The front hatch cover of a small survey boat is a sandwich. This part is its middle layer: it must keep the cover flat between widely spaced latches and help float a flooded boat.

- Above it lies a 3 mm liner, below it a 4 mm frame; both are bonded on.
- Four spacers, 10 mm across and 24 mm long, pass through liner and core together and end flush with both. With x aft from the stem and y from the middle, they stand at (156, ±77) and (776, ±122).
- The hatch runs from x = 128 to 800. Half-widths are 93 at 128, 110 at 240, 121 at 350, 133 at 520 and 145 at 800.
- The cover's skin leans in and takes up to 3 mm inside that outline, and 4.5 mm at the ends.
- A gasket pushes up on the rim with 0.1 to 0.2 N per mm.
- Sun above, damp below. Ten a year.

Spacers of 24 mm less a 3 mm liner leave 21 mm for the core. Rigid closed-cell PVC foam fills that depth with little weight and takes up no water. It holds liner and frame apart, so they work as the two faces of a beam across the 620 mm between latches.

The board is routed, since PVC must not be cut with a laser. Its outline is set in 5 mm from the hatch's sides and 6.5 mm from its ends, with 6 mm corners, so it drops in clear of the skin.

The four holes are 10.2 mm, which leaves 0.1 mm round each spacer for adhesive. The latches then clamp metal and not foam. There are no other openings: the full panel gives about 3.3 litres of buoyancy, and a window would cost both that and stiffness.

CAD program (FreeCAD, mm):

```python
"""Fore core."""

import FreeCAD as App
import Part
from FreeCAD import Vector

LENGTH, HALF_BEAM = 2500, 150
DEPTH = 255  # deck over the flat of the bottom
HULL_PLAN = [(0, 0), (0, 36), (45, 72), (130, 100), (330, 124), (700, 147), (1100, 153), (1600, 139), (2050, 118), (2290, 103), (2420, 82), (LENGTH, 42), (LENGTH, 0)]  # control polygon of the sheer
HULL_LINES = [(0, 0, 0, HALF_BEAM), (40, 2.5, 2.5, 147), (100, 6, 15, 143), (158, 40, 75, 140), (212, 140, 225, 129), (251, 340, 470, 88), (DEPTH, 500, 660, 46)]  # control rows: depth, bow drawn in, stern drawn in, half beam; the topsides flare to leave their tool
SEAM = 35  # the covers' seam under the deck
FORE_BAY = (128, 800)
COVER_GAP = 1.5
COVER_EDGE_R = 4
COVER_CORNER_R = 6
CORE_T = 24
COVER_LINER_T = 3
FORE_LATCH_X, LATCH_IN = (156, 776), 22
SLEEVE_D = 10


def faired(rows, t):
    """The point at t (0 to 1) of the cubic B-spline that has these control rows."""
    spans = len(rows) - 3
    knots = [0] * 3 + [k / spans for k in range(spans + 1)] + [1] * 3
    k = min(int(t * spans), spans - 1)
    near = rows[k:k + 4]
    for step in (1, 2, 3):
        shares = [(t - knots[k + j + step]) / (knots[k + j + 4] - knots[k + j + step]) for j in range(4 - step)]
        near = [[u + s * (v - u) for u, v in zip(a, b)] for a, b, s in zip(near, near[1:], shares)]
    return near[0]


def faired_at(rows, value):
    """The same curve, where its first column has this value."""
    low, high = 0, 1
    for _ in range(40):
        middle = (low + high) / 2
        low, high = (middle, high) if faired(rows, middle)[0] < value else (low, middle)
    return faired(rows, low)


def half_breadth(x, depth=0):
    _, bow, stern, half = faired_at(HULL_LINES, depth)
    return faired_at(HULL_PLAN, (x - bow) / (1 - (bow + stern) / LENGTH))[1] * half / HALF_BEAM


def corner(curve, end_x, centre_x, radius):
    """The corner arc between a side and the bay's end, and the side's parameter where they touch."""
    def touch(u):
        point, along = curve.getD1(u)
        along.normalize()
        return point, point + Vector(along.y, -along.x, 0) * radius

    low, high = curve.FirstParameter, curve.LastParameter
    for _ in range(60):
        middle = (low + high) / 2
        low, high = (middle, high) if touch(middle)[1].x < centre_x else (low, middle)
    point, centre = touch(low)
    end = Vector(end_x, centre.y, 0)
    out = (end - centre) + (point - centre)
    out.normalize()
    return Part.Arc(end, centre + out * radius, point).toShape(), low, end


def bay_outline(bay, inset, radius, ends):
    """The plan of a bay at the seam, drawn in from the hull's side and from its two ends."""
    xs = [bay[0] + ends + (bay[1] - bay[0] - 2 * ends) * k / 20 for k in range(21)]
    side = Part.BSplineCurve()
    side.interpolate([Vector(x, half_breadth(x, SEAM) - inset, 0) for x in xs])
    fore_arc, fore_u, fore_end = corner(side, xs[0], xs[0] + radius, radius)
    aft_arc, aft_u, aft_end = corner(side, xs[-1], xs[-1] - radius, radius)

    half = [fore_arc, side.toShape(fore_u, aft_u), aft_arc]
    other_half = [e.mirror(Vector(0, 0, 0), Vector(0, 1, 0)) for e in reversed(half)]
    fore_line, aft_line = [Part.makeLine(p, Vector(p.x, -p.y, 0)) for p in (fore_end, aft_end)]
    return Part.Face(Part.Wire(half + [aft_line] + other_half + [fore_line]))


def latch_places(stations):
    return [(x, side * round(half_breadth(x, SEAM) - LATCH_IN)) for x in stations for side in (-1, 1)]


bay = FORE_BAY
thickness = CORE_T - COVER_LINER_T

inset = COVER_EDGE_R + 1
core = bay_outline(bay, inset, COVER_CORNER_R, inset + COVER_GAP).extrude(Vector(0, 0, thickness))
holes = [Part.makeCylinder(SLEEVE_D / 2 + 0.1, thickness + 2, Vector(x, y, -1)) for x, y in latch_places(FORE_LATCH_X)]
core = core.cut(holes)

result = core
Part.show(result)
```
